- Houses a gantry's motor driver on the outside of a steel bracket. Datum: middle of the case's inside floor, z up.
- Bracket: flat face at x −21, with M3 screws coming through it at y −7, z 8 and 26.
- Board: 38.2 x 35.6 x 1.6 mm, upright, its rear face at y 17. It must slide in from above without screws.
- Two sockets on the board face the rear: 18 x 5 mm centred at z 23, and 12.4 x 5.75 mm at z 31. They stand 6.5 and 7 mm off the board. Both are plugged from outside.
- A metal cap, 42 x 42 mm, closes the top at z 36. It has M3 threads at x ±15.5, y 0, for screws 45 mm long from below.
- About 1.5 W of heat; drips from above.
- 300 a year, with no money for a mould.

With no mould to pay for, the case is laser-sintered in PA12, and rails, screw ports and vents come in the same print.

It follows the cap's 42 mm square, with 1.6 mm walls and a 3 mm floor. Two ports run the full height for the long screws, which clamp floor, walls and cap together and leave about 6 mm of thread in the cap.

The board slides down between rails with a 2.1 mm gap, 0.5 mm more than its thickness, which suits a sintered surface. The gap widens at the top to start the board. The sockets are already soldered on, so the rear wall has a notch open at the top, 20 mm wide, that lets them travel down with 1 mm to spare at each side.

Four slots in the floor open in front of the board, but the board fills the case from rail to rail and nearly up to the cap, so hardly any air gets from them to the notch behind it. The 1.5 W leaves through the skin instead: walls, floor and cap offer about 0.008 m², which at 10 W/m²K runs 1.5 / (0.008 x 10) = 19 K above the room, and the air inside about as much again. In a room at 30 °C that is near 70 °C, under the 85 °C that common chips are rated for. Drips are not kept off the sockets as drawn: the 42 mm cap ends flush with the rear wall, so water runs off it into the open notch, and the sockets stand up to 3 mm out past that wall, their plugs about 6 mm, to y 27. The case can't roof them itself, since they come down through that space with the board. So before the case is made, the cap must be made 10 mm longer at the rear, to y 31, over its full width, with a drip groove under it from y 27 to 30, 2 mm deep; a groove only 1 mm wide would fill and let water creep across. Drops then fall from the last millimetre, and one 5 mm across clears the plugs by 30.5 - 2.5 - 27 = 1 mm. Both cables must dip behind their plugs, so that water on them falls off there.

A 6 mm thick rib on the bracket's side holds two heat-set M3 inserts, since threads in thin nylon would strip.

The model, in build123d:

```python
"""Driver case. The board slides down its rails, with both sockets in the notch."""

import math
from build123d import *

INSERT_D = 4
EDGE = 0.3  # the rails' lead-in, on each side of the gap
CASE = 42
CASE_H = 36
CASE_WALL = 1.6
CASE_CHAMFER = 3
CASE_PORT, CASE_PORT_D = 15.5, 3.4
CASE_RIB_Y, CASE_RIB_W, CASE_RIB_T, CASE_SCREWS = -7, 8, 6, (8, 26)
BASE_T, VENT_L, VENT_W, VENT_PITCH, VENTS = 3, 20, 3, 6, 4
BOARD_T = 1.6
BOARD_Y = 17
BOARD_PLAY = 0.25
BOARD_RAIL = 1.2
HARNESS_SOCKET = (18, 5, 6.5)
HARNESS_AT = 23
PLUG_ROOM, NOTCH_R = 1, 1.5  # both sockets stand out through a notch in the case's back
DOWN = (Align.CENTER, Align.CENTER, Align.MAX)
X = Vector(1, 0, 0)
Z = Vector(0, 0, 1)


def facing(point, out):
    """A place whose z axis points along out."""
    return Plane(origin=point, z_dir=out).location


CASE_PORTS = [(-CASE_PORT, 0), (CASE_PORT, 0)]


def case_outline():
    with BuildSketch() as outline:
        Rectangle(CASE, CASE)
        chamfer(outline.vertices(), CASE_CHAMFER)
    return outline.sketch


inside, slot, boss = CASE - 2 * CASE_WALL, BOARD_T + 2 * BOARD_PLAY, CASE_PORT_D + 2 * CASE_WALL
with BuildPart() as case:
    extrude(Plane.XY.offset(-BASE_T) * case_outline(), amount=BASE_T + CASE_H, dir=Z)
    with BuildSketch() as room:
        Rectangle(inside, inside)
        chamfer(room.vertices().group_by(Axis.Y)[0], CASE_CHAMFER - CASE_WALL / 2)
        with GridLocations(CASE, 0, 2, 1):  # screw ports
            RectangleRounded(CASE - 2 * CASE_PORT + boss, boss, 3, mode=Mode.SUBTRACT)
        with Locations((-CASE / 2, CASE_RIB_Y - CASE_RIB_W / 2)):  # rib for the inserts
            Rectangle(CASE_RIB_T, CASE_RIB_W / 2 - CASE_RIB_Y, align=(Align.MIN, Align.MIN), mode=Mode.SUBTRACT)
        with Locations((0, BOARD_Y)), GridLocations(inside, 0, 2, 1):  # rails for the board
            Rectangle(2 * BOARD_RAIL, 2 * (slot + BOARD_RAIL), mode=Mode.SUBTRACT)
        with Locations((0, BOARD_Y - BOARD_T / 2)):
            Rectangle(inside, slot)
    extrude(amount=CASE_H, mode=Mode.SUBTRACT)
    with BuildSketch(Plane.YZ):  # lead-in of the rails
        with Locations((BOARD_Y - BOARD_T / 2, CASE_H)):
            Trapezoid(slot + 2 * EDGE, 1, math.degrees(math.atan2(1, EDGE)), rotation=180, align=(Align.CENTER, Align.MIN))
    extrude(amount=inside / 2, both=True, mode=Mode.SUBTRACT)
    with BuildSketch(Plane.XZ.offset(-CASE / 2)):
        with Locations((0, HARNESS_AT - HARNESS_SOCKET[1] / 2 - PLUG_ROOM)):
            RectangleRounded(HARNESS_SOCKET[0] + 2 * PLUG_ROOM, CASE_H, NOTCH_R, align=(Align.CENTER, Align.MIN))
    extrude(amount=CASE_WALL, mode=Mode.SUBTRACT)
    with BuildSketch():
        with GridLocations(VENT_PITCH, 0, VENTS, 1):
            SlotOverall(VENT_L, VENT_W, rotation=90)
    extrude(amount=-BASE_T, mode=Mode.SUBTRACT)
    with Locations(*CASE_PORTS):
        Hole(CASE_PORT_D / 2)
    with Locations(*[facing((-CASE / 2, CASE_RIB_Y, z), -X) for z in CASE_SCREWS]):
        Cylinder(INSERT_D / 2, CASE_RIB_T, align=DOWN, mode=Mode.SUBTRACT)

result = case.part
```
